A small servo tilts the camera of an inspection vehicle. I need the driven gear, which also serves as one of the camera cradle's two pivots. Zero is the gear's inner face, measured along the tilt axis toward the cradle.

The servo's pinion has 32 teeth of module 1, a 20° pressure angle and a 4 mm face. Its axis is 32 mm away, and the camera must turn as far as the servo does, 80° each way.

From 0.3 to 5.3 mm lies a fixed plastic cheek with a 6.3 mm bearing hole. From 5.6 to 9.6 mm comes the cradle's wall. Its hole is 6.3 mm too, with a flat 2 mm from the axis on the camera's front side. An M2 screw comes through the cradle from that side, 7.7 mm from zero.

The servo stalls at 0.18 N m. The space is dry, can't be greased, and sees 0 to 50 °C. Yearly need: 300.

Without grease the teeth and the pivot must both run dry, and acetal does that. I turn gear and trunnion as one piece, mill the flat, then hob the teeth.

Equal travel at 32 mm between axes means 32 teeth of module 1, like the pinion. At stall the tooth force is 0.18 / 0.016 = 11 N. On a 4 mm face that bends a tooth with about 8 MPa, which acetal stands easily. The teeth are thinned slightly for backlash, so they don't bind when warm.

The trunnion is 6 mm across and 9.6 mm long. Its first part turns in the cheek. From 5.6 mm on it has a flat 1 mm deep that fits the cradle's hole and carries the torque. An M2 thread runs across it from the flat, so one screw keeps gear and cradle together, and the gear can be taken out again. The tip is chamfered to find the hole.

The part in CadQuery (millimetres):

```python
"""Tilt gear.

z = 0 is the gear's inner face. The cradle lies toward -z, so the brief's distances are negative here; +x is the camera's front side.
"""

import math
import cadquery as cq

EDGE = 0.4  # edge break
TILT_MODULE = 1
TILT_TEETH = 32
GEAR_W = 4
BACKLASH = 0.12
TILT_GEAR_Y = 23.3
TRUNNION_D = 6
TRUNNION_L = 9.6
TRUNNION_SCREW_Y = 15.6
TRUNNION_SCREW_D = 2
CRADLE_Y = (-27.7, 17.7)


def polar(radius, angle):
    return radius * math.cos(math.radians(angle)), radius * math.sin(math.radians(angle))


def gear_outline(module, teeth):
    """Involute teeth, 20 degrees, one of them on +x."""
    pitch_r, pressure = module * teeth / 2, math.radians(20)
    base_r, root_r, tip_r = pitch_r * math.cos(pressure), pitch_r - 1.25 * module, pitch_r + module
    involute = lambda a: math.tan(a) - a
    half = lambda r: math.degrees((math.pi * module / 2 - BACKLASH) / (2 * pitch_r) + involute(pressure) - involute(math.acos(min(base_r / r, 1))))
    outline = cq.Workplane("XY").moveTo(*polar(root_r, -half(base_r)))
    for a in (360 * k / teeth for k in range(teeth)):
        outline = (
            outline.lineTo(*polar(base_r, a - half(base_r)))
            .threePointArc(polar(pitch_r, a - half(pitch_r)), polar(tip_r, a - half(tip_r)))
            .lineTo(*polar(tip_r, a + half(tip_r)))
            .threePointArc(polar(pitch_r, a + half(pitch_r)), polar(base_r, a + half(base_r)))
            .lineTo(*polar(root_r, a + half(base_r)))
            .lineTo(*polar(root_r, a + 360 / teeth - half(base_r)))
        )
    return outline.close()


trunnion = cq.Workplane("XY").circle(TRUNNION_D / 2).extrude(-TRUNNION_L).faces("<Z").edges().chamfer(EDGE)
flat = (
    cq.Workplane("XY", origin=(TRUNNION_D - 1, 0, CRADLE_Y[1] - TILT_GEAR_Y))
    .rect(TRUNNION_D, TRUNNION_D)
    .extrude(-TRUNNION_L)
)
screw_hole = (
    cq.Workplane("YZ", origin=(0, 0, TRUNNION_SCREW_Y - TILT_GEAR_Y))
    .circle(TRUNNION_SCREW_D / 2)
    .extrude(TRUNNION_D, both=True)
)

result = (
    gear_outline(TILT_MODULE, TILT_TEETH)
    .extrude(GEAR_W)
    .union(trunnion.cut(flat).cut(screw_hole))
)
```
